- Takes a toy rover's motor power to its front axle at 4.8 to 1, in view of the pupils.
- Datum: the face of a 4 mm flange on the axle; distances run outward from it, in mm.
- Axle: seat 2.1 across up to the flange, with a knurl 2.2 across from 0.5 to 2.5. The gear first slides over a 2.1 knurl at the axle's end.
- Pinion: 10 teeth, module 0.5, 20°, shifted out by 0.4 module, tips 6.4 across, roots 3.7. Its straight teeth run from 2.5 to 10.5.
- Centres: anywhere from 14.4 to 14.9, not adjustable.
- Deck slot: 2 to 6; the gear floats 0.5 each way in it.
- Floor: 17 below the axle; keep 4 clear.
- Torque 5 mN·m at stall; humidity to 80 %; hand push at most 120 N.
- 20,000 a year.

The ratio gives 48 teeth. The tips are 25 mm across, 4.5 mm above the floor.

The centres wander by half a millimetre, so the teeth must forgive. I thin them by 0.22 mm; all the backlash is taken here because these teeth are stouter than the pinion's. They are 1.35 mm deep, so at 14.4 mm the tips still clear the roots by 0.05. Acetal keeps that backlash in damp air, where nylon would swell, and it moulds small teeth well.

The toothed rim is 2 mm wide and lies 3 to 5 mm from the flange, inside the slot at full float. Within it the web is 1.5 mm. A hub 5 mm long and 5 across reaches back to the flange, which sets the gear's place and keeps it square.

The bore is 2.15 mm: free over the 2.1 seat and 0.05 tight on the 2 mm of knurl. The push is an estimated 96 N, to be tested.

CAD program (CadQuery, mm):

```python
"""Axle gear. z = 0 is its outer face, 5 mm out from the axle's flange; z runs back toward the flange, which the hub meets at z = 5."""

from math import acos, cos, degrees, pi, radians, sin, tan
import cadquery as cq

DRAFT, ROOT_FILLET = 1, 0.4  # of the mouldings
PRESS, BORE_LEAD = 0.05, 0.3  # interference on the diameter, and lead-in
KNURL_RISE = 0.1  # on the diameter; the straight knurls are drawn plain at their crests
GEAR_SEAT_D = 2.1  # upset on the axle, so that the gear's bore clears a wheel's knurl
GEAR_KNURL_D = GEAR_SEAT_D + KNURL_RISE
GEAR_BORE = GEAR_KNURL_D - PRESS
MODULE, PRESSURE_ANGLE = 0.5, 20
GEAR_TEETH = 48
TOOTH_DEPTH = 2.7 * MODULE
ROOT_ROUND = 0.15  # height of the round at the bottom of a gap
BACKLASH = 0.22  # all taken off the gear, which has the stouter teeth
GEAR_W = 2
GEAR_WEB, GEAR_RIM_R, GEAR_HUB_D, GEAR_HUB_L = 1.5, 9.5, 5, 5


def polar(radius, angle):
    return radius * cos(radians(angle)), radius * sin(radians(angle))


def drafted(size, height, angle=DRAFT):
    return size - height * tan(radians(angle))


def gear_outline(teeth, thinning=0):
    """Involute teeth, the first on +x; each flank is an arc through three points of its involute."""
    pitch_r = MODULE * teeth / 2
    base_r, tip_r = pitch_r * cos(radians(PRESSURE_ANGLE)), pitch_r + MODULE
    thickness = MODULE * pi / 2 - thinning
    root_r = tip_r - TOOTH_DEPTH
    round_r = root_r + ROOT_ROUND
    mid_r = (round_r + tip_r) / 2

    def involute(r):
        return degrees(tan(acos(base_r / r)) - acos(base_r / r))

    def half_tooth(r):
        return degrees(thickness / (2 * pitch_r)) + involute(pitch_r) - involute(r)

    step = 360 / teeth
    outline = cq.Workplane("XY").moveTo(*polar(round_r, -half_tooth(round_r)))
    for at in (step * k for k in range(teeth)):
        outline = (
            outline
            .threePointArc(polar(mid_r, at - half_tooth(mid_r)), polar(tip_r, at - half_tooth(tip_r)))
            .threePointArc(polar(tip_r, at), polar(tip_r, at + half_tooth(tip_r)))
            .threePointArc(polar(mid_r, at + half_tooth(mid_r)), polar(round_r, at + half_tooth(round_r)))
            .threePointArc(polar(root_r, at + step / 2), polar(round_r, at + step - half_tooth(round_r)))
        )
    return outline.close()


hub = cq.Workplane(obj=cq.Solid.makeCone(GEAR_HUB_D / 2, drafted(GEAR_HUB_D / 2, GEAR_HUB_L), GEAR_HUB_L))

gear = (
    gear_outline(GEAR_TEETH, thinning=BACKLASH)
    .extrude(GEAR_W)
    .cut(cq.Workplane("XY", origin=(0, 0, GEAR_WEB)).circle(GEAR_RIM_R).extrude(GEAR_W))
    .union(hub)
)
gear = (
    gear.edges("%CIRCLE")
    .filter(lambda e: abs(e.Center().z - GEAR_WEB) < 0.01)
    .fillet(ROOT_FILLET)
)
gear = (
    gear.faces(">Z")
    .workplane(origin=(0, 0, 0))
    .hole(GEAR_BORE)
    .edges("%CIRCLE")
    .filter(lambda e: abs(2 * e.radius() - GEAR_BORE) < 1e-4)
    .chamfer(BORE_LEAD)
)

result = gear
```
